- A servo motor's only shaft, with z = 0 at the mounting face and z pointing rearward.
- Output: 14 h6, tip at z = -30, key 5 x 5 x 20 centred at z = -18.
- Front bearing: bore 15, z = 0 to 11, located both ways on the shaft; a 1 mm circlip for 15 mm shafts sits in front.
- Rotor core: bore 15 H6, z = 20 to 47, pressed on from the rear.
- Brake hub: bore 12 H6, z = 89.5 to 95.5, pressed on, key 4 x 4 x 8 centred at z = 91.
- Rear bearing: bore 10, z = 96.5 to 104.5.
- Encoder hub: bore 8, sliding, z = 111.5 to 119; an M3 screw clamps it against the shaft's end at z = 119, over a shim 6 mm across and 0.5 mm thick.
- Fixed parts round the shaft leave a 16 mm bore between z = 66 and 86, and a 9 mm bore between z = 106.2 and 110.5.
- Loads: 245 N across at the tip, 74 N along, 1.91 N m, up to 4500 rpm.
- Annual need: 20,000.

The rotor core, both hubs and the rear bearing go on from the rear, so the diameters step down that way: 19, 15, 14, 12, 10 and 8 mm. The 19 mm collar fills the space from z = 11 to 20. It locates the front bearing on one side and the rotor core on the other.

The side load gives 8,300 N mm at the 14.5 mm relief behind the front journal, or 28 MPa in bending. Plain C45 is ample, turned from bar. The journals, seats and encoder stub are to be ground between centres in one holding, so that they share an axis. Both ends have a 60° centre. The rear one is a countersink in the M3 hole, 4.5 mm wide at its mouth, since a plain 90° chamfer 0.2 mm wide would give a grinding centre no true seat. It leaves the shim a ring 0.75 mm wide to bear on, and the hole 5.7 mm of thread. Each ground shoulder has a relief 1.3 mm wide and 0.25 mm deep for the wheel.

The core's seat is 15.025 mm and the hub's 12.02 mm, which keeps both tight over their whole tolerance bands. The stub is 0.008 mm under 8 mm, so the encoder hub slides and can be turned to its zero. Between core and brake hub the shaft is 14 mm and clears the 16 mm fixed bore by 1 mm a side; the stub clears the 9 mm one by 0.5 mm.

The part in CadQuery (millimetres):

```python
"""Shaft. z = 0 is the motor's mounting face."""

import math
import cadquery as cq

HOUSING_AT = 63
LEAD = -0.5
BREAK = -0.3
PITCH = {2: 0.4, 2.5: 0.45, 3: 0.5}
MOUTH, DRILL_POINT = 0.2, 140  # chamfer of tapped and reamed holes, and the drills' angle
PILOT_H = 3
FRONT_BEARING, REAR_BEARING, REAR_BEARING_AT = (15, 35, 11), (10, 26, 8), 96.5  # 6202 and 6000
LAMINATION_T, LAMINATIONS, STACK_AT = 0.5, 54, 20
STACK = LAMINATIONS * LAMINATION_T
SHAFT_D, SHAFT_OUT = 14, 30
CORE_BORE = 15
CORE_FIT = 0.025
COLLAR_D, HUB_BORE, STUB_D, SHAFT_END_AT, SHAFT_THREAD = 19, 12, 8, 119, 7
HUB_FIT, STUB_PLAY = 0.02, 0.008  # the brake's hub is pressed on, the encoder's hub slides
BEARING_FIT, RELIEF_W, RELIEF_DEPTH, CENTRE_D, REAR_CENTRE_D = 0.005, 1.3, 0.25, 3, 4.5  # 60 degree centres; the rear one is the M3 hole's mouth
KEY, KEY_AT, KEY_DEPTH = (5, 20), -18, 3  # width and length
HUB_KEY = (4, 8)
HUB_KEY_DEPTH = 2.5
KEY_FIT, KEY_END_PLAY = 0.03, 0.1  # keyways are P9
CLIP_SLOT = 1.1
FRONT_CLIP = (14.3, 3.6, 2.2)  # groove, lug, back
WEB_T = 3
BRAKE_H = 20
AIR_GAP = 0.1
ARMATURE_T = 2.9
HUB_H = 6
HUB_CLEAR = 0.5
BRAKE_AT = HOUSING_AT + WEB_T
ARMATURE_AT = BRAKE_AT + BRAKE_H + AIR_GAP
DISC_AT = ARMATURE_AT + ARMATURE_T
HUB_AT = DISC_AT + HUB_CLEAR


def tan(degrees):
    return math.tan(math.radians(degrees))


def turned(corners):
    """A turned solid from the (radius, z) corners of its half section."""
    return cq.Workplane("XZ").polyline(corners).close().revolve(360, (0, 0, 0), (0, 1, 0))


def blind_hole(d, depth, drill, deeper):
    """A chamfered hole down from z = 0, finished to d and depth, with its pilot drill's point below."""
    bottom = depth + deeper
    pilot = [(drill / 2, -depth), (drill / 2, -bottom)] if deeper else []
    return turned([(0, 0), (d / 2 + MOUTH, 0), (d / 2, -MOUTH), (d / 2, -depth), *pilot,
                   (0, -bottom - drill / 2 / tan(DRILL_POINT / 2))])


def tapped(size, depth):
    return blind_hole(size, depth, size - PITCH[size], 3 * PITCH[size])


END_R, FRONT_R, CORE_R = (SHAFT_D - 0.005) / 2, (FRONT_BEARING[0] + BEARING_FIT) / 2, (CORE_BORE + CORE_FIT) / 2
HUB_R, REAR_R, STUB_R = (HUB_BORE + HUB_FIT) / 2, (REAR_BEARING[0] + BEARING_FIT) / 2, (STUB_D - STUB_PLAY) / 2
STUB_AT = REAR_BEARING_AT + REAR_BEARING[2] + 0.5
SHAFT_FRONT = [(END_R + LEAD, -SHAFT_OUT), (END_R, -SHAFT_OUT - LEAD), (END_R, -PILOT_H), (FRONT_R, -PILOT_H + 0.5), (FRONT_R, FRONT_BEARING[2]),
               (COLLAR_D / 2 + BREAK, FRONT_BEARING[2]), (COLLAR_D / 2, FRONT_BEARING[2] - BREAK)]
SHAFT_REAR = [(STUB_R + LEAD, SHAFT_END_AT), (STUB_R, SHAFT_END_AT + LEAD), (STUB_R, STUB_AT),
              (REAR_R + LEAD, STUB_AT), (REAR_R, STUB_AT + LEAD), (REAR_R, REAR_BEARING_AT),
              (HUB_R + BREAK, REAR_BEARING_AT), (HUB_R, REAR_BEARING_AT + BREAK), (HUB_R, HUB_AT),
              (SHAFT_D / 2, HUB_AT), (SHAFT_D / 2, STACK_AT + STACK + 1.5), (CORE_R, STACK_AT + STACK), (CORE_R, STACK_AT),
              (COLLAR_D / 2 + BREAK, STACK_AT), (COLLAR_D / 2, STACK_AT + BREAK)]
FRONT_GROOVES = [(FRONT_CLIP[0], -CLIP_SLOT, CLIP_SLOT), (FRONT_BEARING[0] - 2 * RELIEF_DEPTH, FRONT_BEARING[2] - RELIEF_W, RELIEF_W)]
REAR_GROOVES = [(d - 2 * RELIEF_DEPTH, z, RELIEF_W) for d, z in ((STUB_D, STUB_AT), (REAR_BEARING[0], REAR_BEARING_AT), (HUB_BORE, HUB_AT), (CORE_BORE, STACK_AT))]
KEYWAYS = [(KEY, KEY_AT, SHAFT_D / 2 - KEY_DEPTH), (HUB_KEY, HUB_AT + HUB_H - HUB_CLEAR - HUB_KEY[1] / 2, HUB_BORE / 2 - HUB_KEY_DEPTH)]

centre = [(0, -SHAFT_OUT + CENTRE_D / 2 / tan(30)), (CENTRE_D / 2, -SHAFT_OUT)]
rear_centre = [(REAR_CENTRE_D / 2, SHAFT_END_AT), (0, SHAFT_END_AT - REAR_CENTRE_D / 2 / tan(30))]
shaft = turned([*centre, *SHAFT_FRONT, *SHAFT_REAR[::-1], *rear_centre])
for d, z, width in FRONT_GROOVES + REAR_GROOVES:
    shaft = shaft.cut(cq.Workplane("XY", origin=(0, 0, z)).circle((COLLAR_D + 1) / 2).circle(d / 2).extrude(width))
for (width, length), z, floor in KEYWAYS:
    seat = cq.Plane(origin=(0, floor, z), xDir=(0, 0, 1), normal=(0, 1, 0))
    shaft = shaft.cut(cq.Workplane(seat).slot2D(length + KEY_END_PLAY, width - KEY_FIT).extrude(width))
shaft = shaft.cut(tapped(3, SHAFT_THREAD).translate((0, 0, SHAFT_END_AT)))

result = shaft
```
